The landing legs of a 105 kg drone splay outward by 9°, and a level cross brace keeps each pair from spreading; this part joins the brace to a leg. The leg is a plain tube 25 mm across that must not be drilled, and the brace is a 16 mm tube with a 5.5 mm cross hole 28 mm from the leg's axis, ending 10 mm beyond that hole toward the leg and lying 9° off square to it. A landing at three times the weight pulls up to about 200 N along the brace (773 N on each foot, 88 mm outside a rear leg's top, held 345 mm below that top), the height on the leg is set at assembly, the parts get wet with fertiliser, and 80,000 are needed a year.

The leg may not be drilled, so the part has to grip it. A ring with a 2.9 mm wall is bored to 25.25 mm and slit by 3 mm, and an M4 screw 17.5 mm from the leg's axis pinches it shut. Loosening that screw lets the clip slide to its height.

Ring, ear and fork all lie in one outline, so I extrude it in 6063-T6 and saw off 32 mm lengths. Only the bore, the slit and the screw holes are then machined.

The fork's gap is 16.4 mm for the 16 mm brace and is open above and below. The tube can therefore lie at its 9° without an angled cut. An M5 bolt through both 2.8 mm cheeks puts the brace in double shear. The cheeks run 9 mm past the bolt's centre. The tube's tilted end stays about 1.4 mm clear of the ring.

The part in build123d (millimetres):

```python
"""Brace clip. The leg's axis is z, which runs down the leg; x points along the fork toward the brace."""

from collections import namedtuple
from math import cos, radians, sin, tan
from build123d import *

Bore = namedtuple("Bore", "at along d depth thread reamed lead", defaults=(0, False, 0))
End = namedtuple("End", "y z pitch heading roll fold lean ports walls")
PITCH = {3: 0.5, 4: 0.7, 5: 0.8, 6: 1, 8: 1.25, 10: 1.5, 12: 1}  # thread pitches by diameter
UP, DOWN = (0, 0, 1), (0, 0, -1)
LEAD_IN = 0.5
DECK_Z, DECK_SLOPE = 564, 10
MEMBER_WALL = 2
MEMBER_FLOOR = 6
MEMBER_BACK = 6.5
PORT_ALONG = (-42, 14)
PORT_Z = 36
REAR = End(y=-225, z=595, pitch=5, heading=-37, roll=3, fold=127, lean=5, ports=(PORT_Z + 4, -PORT_Z), walls={"inner": (0, 8), "top": (100, 6), "outer": (195, 8), "under": (261, 10)})
FRONT = End(y=299, z=482, pitch=10, heading=31, roll=-15, fold=120, lean=0, ports=(PORT_Z, -PORT_Z), walls={"outer": (20, 8), "top": (110, 8), "inner": (180, 8), "under": (292, 10)})
SKID_D = 25
LEG_X = 147
LEG_SPLAY = 9
BRACE_D = 16
BRACE_Z = 195
CLIP_BORE, CLIP_FORK = SKID_D + 0.25, BRACE_D + 0.4
CLIP_L, CLIP_WALL, CLIP_REACH, CLIP_SLIT, CLIP_EAR, CLIP_SCREW = 32, 3, 28, 3, (22.5, 15), 17.5


def slope(angle):
    return tan(radians(angle))


def polar(radius, angle):
    return radius * cos(radians(angle)), radius * sin(radians(angle))


def spot(place, *point):
    return (place * Pos(*point)).position if point else place.position


def way(place, *direction):
    return spot(place, *(direction or UP)) - place.position


DECK = Pos(0, 0, DECK_Z) * Rot(-DECK_SLOPE, 0, 0)
CORNERS = [(REAR, -1), (REAR, 1), (FRONT, 1), (FRONT, -1)]


def arm_plane(end):
    return Pos(0, end.y, end.z) * Rot(end.pitch, 0, 0)


def ports(end):
    """A cross member's screw ports, as (y, z) on the deck."""
    toward = 1 if end is REAR else -1
    return [tuple(spot(DECK.inverse() * arm_plane(end), 0, toward * u, z))[1:] for u in PORT_ALONG for z in end.ports]


def member_corners(end, hollow=False):
    """Corners of a cross member's section; wall k runs from corner k to the next."""
    lines = []
    for name, (angle, margin) in end.walls.items():
        ny, nz = polar(1, angle)
        lines.append((ny, nz, max(y * ny + z * nz for y, z in ports(end)) + margin - hollow * {"under": MEMBER_FLOOR, "inner": MEMBER_BACK}.get(name, MEMBER_WALL)))
    return [((c * e - b * f) / (a * e - b * d), (a * f - c * d) / (a * e - b * d)) for (a, b, c), (d, e, f) in zip(lines[-1:] + lines, lines)]


def wall(end, name):
    """The middle of a cross member's wall in the deck's frame: x across the drone, z out of the wall."""
    k, corners = list(end.walls).index(name), member_corners(end)
    middle = (Vector(0, *corners[k]) + Vector(0, *corners[(k + 1) % 4])) / 2
    return Plane(middle, x_dir=(1, 0, 0), z_dir=(0, *polar(1, end.walls[name][0]))).location


SPLAY = Rot(0, LEG_SPLAY, 0)
SKID_NORMAL = way(DECK * wall(REAR, "under") * SPLAY).cross(way(DECK * wall(FRONT, "under") * SPLAY)).normalized()
SKID_ORIGIN = spot(DECK * wall(REAR, "under"), LEG_X, 0, 0)


def on_skid(y, z):
    return Vector(LEG_X - (SKID_NORMAL.Y * (y - SKID_ORIGIN.Y) + SKID_NORMAL.Z * (z - SKID_ORIGIN.Z)) / SKID_NORMAL.X, y, z)


def leg_seat(end, side):
    under = DECK * wall(end, "under")
    return under * Pos(side * on_skid(under.position.Y, under.position.Z).X, 0, 0) * Rot(0, 0, 90 - 90 * side)


def down_to(leg, z):
    """The distance along a leg at which it reaches a height."""
    return (z - leg.position.Z) / way(leg).Z


SEATS = [leg_seat(end, side) for end, side in CORNERS]
LEGS = [seat * SPLAY for seat in SEATS]
CLIP_X = spot(LEGS[1], 0, 0, down_to(LEGS[1], BRACE_Z)).X
CLIPS = [leg * Pos(0, 0, (CLIP_X - abs(leg.position.X)) / sin(radians(LEG_SPLAY))) * Rot(0, 0, 180) for leg in LEGS]
BRACE_BOLTS = [clip * Pos(CLIP_REACH, 0, 0) * Rot(90, 0, 0) * Pos(0, 0, BRACE_D / 2 + CLIP_WALL) for clip in CLIPS]
PINCH_SCREWS = [clip * Pos(-CLIP_SCREW, 0, 0) * Rot(90, 0, 0) * Pos(0, 0, CLIP_EAR[1] / 2) for clip in CLIPS]


def under(places, frame, d, depth, thread=0, skip=0, lead=0):
    """The holes under some fasteners, in a piece's own frame, from a distance below their heads."""
    local = [frame.inverse() * place for place in places]
    return [Bore(spot(place, 0, 0, -skip), way(place, *DOWN), d, depth, thread, lead=lead) for place in local]


def turned(profile, place=Location()):
    """A solid of revolution about z through points (radius, z)."""
    return Solid.revolve(Face(Wire.make_polygon([(r, 0, z) for r, z in profile])), 360, Axis.Z).moved(place)


def peg(d, z0, z1, draft=0, place=Location()):
    """A round boss or core pin, d across at z0, that narrows toward z1."""
    return turned([(0, z0), (d / 2, z0), (d / 2 - abs(z1 - z0) * slope(draft), z1), (0, z1)], place)


def cut(*tools):
    add(list(tools), mode=Mode.SUBTRACT)


def drill(holes):
    """Drills the piece that is being built; depth is to the full diameter's end, and threads stand at their major diameter."""
    for hole in holes:
        core = (hole.d - PITCH[hole.d] if hole.thread else hole.d) / 2
        tapped = [(hole.d / 2, hole.thread), (core, hole.thread)] if hole.thread else []
        mouth = [(hole.d / 2 + hole.lead + 0.5, -0.5), (hole.d / 2, hole.lead)] if hole.lead else [(hole.d / 2, -0.5)]
        cut(turned([(0, -0.5), *mouth, *tapped, (core, hole.depth), (0, hole.depth + core / slope(59))], Plane(hole.at, z_dir=hole.along).location))


CLIP_HOLES = [*under(BRACE_BOLTS[:1], CLIPS[0], 5.5, BRACE_D + 8),
              *under(PINCH_SCREWS[:1], CLIPS[0], 4.5, 6.5), *under(PINCH_SCREWS[:1], CLIPS[0], 4, 10, 8, (CLIP_EAR[1] + CLIP_SLIT) / 2)]


def clip_section():
    """A ring round the leg, with a fork for the brace and an ear for the pinch screw."""
    with BuildSketch() as section:
        Circle(SKID_D / 2 + CLIP_WALL)
        Rectangle(CLIP_REACH + 9, BRACE_D + 2 * CLIP_WALL, align=(Align.MIN, Align.CENTER))
        Rectangle(*CLIP_EAR, align=(Align.MAX, Align.CENTER))
        with Locations((SKID_D / 2 + CLIP_WALL, 0)):
            Rectangle(CLIP_REACH, CLIP_FORK, align=(Align.MIN, Align.CENTER), mode=Mode.SUBTRACT)
        fillet(section.vertices(), 1)
        Circle(SKID_D / 2 - 0.3, mode=Mode.SUBTRACT)
    return section.face()


with BuildPart() as clip:
    extrude(clip_section(), CLIP_L / 2, both=True)
    Box(CLIP_REACH, CLIP_SLIT, CLIP_L, align=(Align.MAX, Align.CENTER, Align.CENTER), mode=Mode.SUBTRACT)
    cut(peg(CLIP_BORE, -CLIP_L, CLIP_L), peg(CLIP_BORE + 2 * LEAD_IN, CLIP_L / 2, CLIP_L / 2 - 1, 45))
    drill(CLIP_HOLES)

result = clip.part
```
